One technician lifts our 13 kg wafer pre-aligner into its tool by two handles, one on each side. Please design that handle, the same for both sides.

It stands on the top plate, 5 mm aluminium, which has two M4 threads 44 mm apart, 11.5 mm in from the unit's side edge. The sensor tower's wall runs parallel to that edge, 49 mm in, and its foot flange ends 34.5 mm in. Outside the edge, the permitted width leaves 17.5 mm.

Lifting counts at twice the weight, so each handle takes 130 N upward. The unit is also turned on its side to reach the connectors. One grip then takes half the weight and half as much again, 13 x 9.81 / 2 x 1.5 = about 100 N, pulling outward, square to the side.

It is used in clean air and wiped with isopropanol. We need 600 a year.

The outward pull decides this handle, not the lift. I make it from one piece of 2.5 mm S355, laser-cut, bent and zinc-plated: a 20 mm foot under the two screws and an upright 120 mm wide and 102 mm high.

A window 100 mm wide lets the fingers through. Its upper tongue is hemmed inward to a grip 92 mm long and 10 mm thick with a round underside, so the fingers don't lift on a cut edge. Below the grip 35 mm stay open, and behind it there are 39 mm to the tower.

The weakest section is the two 10 mm legs beside the window. With 100 N at the middle of the grip, 40 mm above the window's sill, they see 100 x 40 / (2 x 10 x 2.5² / 6) = 192 MPa. S355 keeps a factor of 1.85 there; S235 would leave 1.2.

The upper corners are rounded to 7 mm and the foot's corners cut 5 mm.

The part in build123d (millimetres):

```python
"""Handle. Origin on its heel; foot and grip point to -x."""

import math
from build123d import *

UP = (0, 0, 1)
SIDES = (1, -1)


def span(size, middle=0):
    return middle - size / 2, middle + size / 2


CLEAR = {2: 2.4, 2.5: 2.9, 3: 3.4, 4: 4.5, 5: 5.5, 6: 6.6}
HANDLE_W = 120
HANDLE_H = 102
HANDLE_T = 2.5
HANDLE_FOOT = 20
HANDLE_CORNER = 5
HANDLE_R, HANDLE_WINDOW_W, HANDLE_WINDOW_Z, HANDLE_WINDOW_R = 7, 100, (47, 88.5), 1.5
GRIP_W, GRIP_R, GRIP_Z = 92, 5, (82, 91)  # an open hem: width, outside radius, underside and lip
HANDLE_HOLE_IN, HANDLE_HOLE_PITCH = 11.5, 44


def seat(at, out, x_dir=None):
    """The place of a part whose own z axis points along out."""
    return Plane(origin=at, z_dir=out, x_dir=x_dir).location


def block(x, y, z, mode=Mode.ADD):
    with Locations((min(x), min(y), min(z))):
        Box(abs(x[1] - x[0]), abs(y[1] - y[0]), abs(z[1] - z[0]), align=Align.MIN, mode=mode)


def boss(points, along, d, length, mode=Mode.ADD):
    with Locations(*[seat(p, along) for p in points]):
        Cylinder(d / 2, length, align=(Align.CENTER, Align.CENTER, Align.MIN), mode=mode)


def bore(points, along, d, depth):
    """Through holes, or flat-bottomed ones."""
    boss(points, along, d, depth, Mode.SUBTRACT)


def prism(section, axis, limits, mode=Mode.ADD):
    """Extrudes a section between two coordinates. It is drawn in y, z for "X"; x, z for "Y"; x, y for "Z"."""
    low, high = sorted(limits)
    plane = {"X": Plane.YZ.offset(low), "Y": Plane.XZ.offset(-high), "Z": Plane.XY.offset(low)}[axis]
    extrude(plane * section, amount=high - low, dir=plane.z_dir, mode=mode)


def rectangle(u, v, radius=0, corner=0):
    with BuildSketch() as section:
        with Locations((sum(u) / 2, sum(v) / 2)):
            Rectangle(abs(u[1] - u[0]), abs(v[1] - v[0]))
        if radius:
            fillet(section.vertices(), radius)
        if corner:
            chamfer(section.vertices(), corner)
    return section.sketch


def folded(points, t):
    """The section of a sheet whose middle runs through points; every bend has an inside radius of t."""
    points = [Vector(p) for p in points]
    ways = [(b - a).normalized() for a, b in zip(points, points[1:])]
    with BuildSketch() as section:
        with BuildLine():
            ends = []
            for side in SIDES:
                offs = [Vector(-w.Y, w.X) * (side * t / 2) for w in ways]
                here = start = points[0] + offs[0]
                for corner, a, b, off_a, off_b in zip(points[1:], ways, ways[1:], offs, offs[1:]):
                    back = 1.5 * t * math.tan(math.radians(a.get_angle(b)) / 2)
                    Line(here, corner - a * back + off_a)
                    here = corner + b * back + off_b
                    TangentArc(corner - a * back + off_a, here, tangent=a)
                Line(here, points[-1] + offs[-1])
                ends.append((start, points[-1] + offs[-1]))
            for a, b in zip(*ends):
                Line(a, b)
        make_face()
    return section.sketch


x, hem = -HANDLE_T / 2, GRIP_Z[0] + GRIP_R
with BuildPart() as handle:
    prism(folded([(-HANDLE_FOOT, HANDLE_T / 2), (x, HANDLE_T / 2), (x, HANDLE_H)], HANDLE_T), "Y", span(HANDLE_W))
    fillet(handle.edges().filter_by(Axis.X).group_by(Axis.Z)[-1], HANDLE_R)
    chamfer(handle.edges().filter_by(Axis.Z).group_by(Axis.X)[0], HANDLE_CORNER)
    prism(rectangle(span(HANDLE_WINDOW_W), HANDLE_WINDOW_Z, radius=HANDLE_WINDOW_R), "X", (-HANDLE_T, 0), Mode.SUBTRACT)
    with BuildSketch(Plane.XZ):
        with Locations((-GRIP_R, hem)):
            Circle(GRIP_R)
            Circle(GRIP_R - HANDLE_T, mode=Mode.SUBTRACT)
            Rectangle(2 * GRIP_R, GRIP_R, align=(Align.CENTER, Align.MIN), mode=Mode.SUBTRACT)
    extrude(amount=GRIP_W / 2, both=True)
    block(span(HANDLE_T, x), span(GRIP_W), (hem, HANDLE_WINDOW_Z[1]))
    block(span(HANDLE_T, -2 * GRIP_R - x), span(GRIP_W), (hem, GRIP_Z[1]))
    bore([(-HANDLE_HOLE_IN, y, 0) for y in span(HANDLE_HOLE_PITCH)], UP, CLEAR[4], HANDLE_T)

result = handle.part
```
